Behind a robot car a small roller measures the distance run, and this arm joins the roller's plate to the hub that rocks on the chassis. From the rear axle, x is forward, and the arm's underside is 4.5 mm above the chassis. The hub sits on top, from x -6.5 to 6.5, with a channel 9.2 mm wide and 0.8 mm deep in its underside; an M2 × 16 screw comes down through it at x 3 and ends 15.5 mm above the track, where the arm's underside is at 16.5 mm. The roller's plate also lies on top, from x -16 backward, with a 3.4 mm hole at x -20.5 for an M3 screw, whose lock nut sits under the arm. A light coil spring, 3.3 mm inside, pushes up from the chassis at x 3, with less than 5 N. The hub rocks about x -3, 12° each way. We build two cars a year.

The load is tiny: 5 N × 6 mm from spring to pivot is 30 N·mm, and even if all of it reached the M3 hole, it would be only about 8 MPa there. What matters is holding a thread and lying straight.

A flat strip of C260 brass does both, 2 mm thick, 9 mm wide and 31.5 mm long, cut by laser with 1.5 mm corners. The 9 mm width fits the hub's channel with 0.2 mm of play, so one screw is enough to keep the arm in line.

That screw needs no nut, because the arm itself is tapped M2. Two millimetres of brass hold five turns of thread. A nut would also be in the way of the spring. As it is, the screw's end stands 1 mm below the arm and keeps the spring's top coil in place.

The 3.4 mm hole at x -20.5 takes the M3 screw of the roller's plate. The arm ends 4.5 mm behind it.

The part in OpenSCAD (millimetres):

```openscad
// Tail arm. x is from the rear axle, z from the arm's underside.

$fn = 96;

CLEAR_3 = 3.4;  // clearance hole
TAIL_SCREW_X = 3;
ARM = [-25, 6.5];
ARM_W = 9;
ARM_T = 2;
ARM_SCREW_X = -20.5;
CORNER = 1.5;
eps = 0.01;

module hole(x, d) {
    translate([x, 0, -eps])
        cylinder(d = d, h = ARM_T + 2 * eps);
}

difference() {
    linear_extrude(ARM_T)
        offset(r = CORNER)
            offset(delta = -CORNER)
                translate([ARM[0], -ARM_W / 2])
                    square([ARM[1] - ARM[0], ARM_W]);
    hole(TAIL_SCREW_X, 2);
    hole(ARM_SCREW_X, CLEAR_3);
}
```
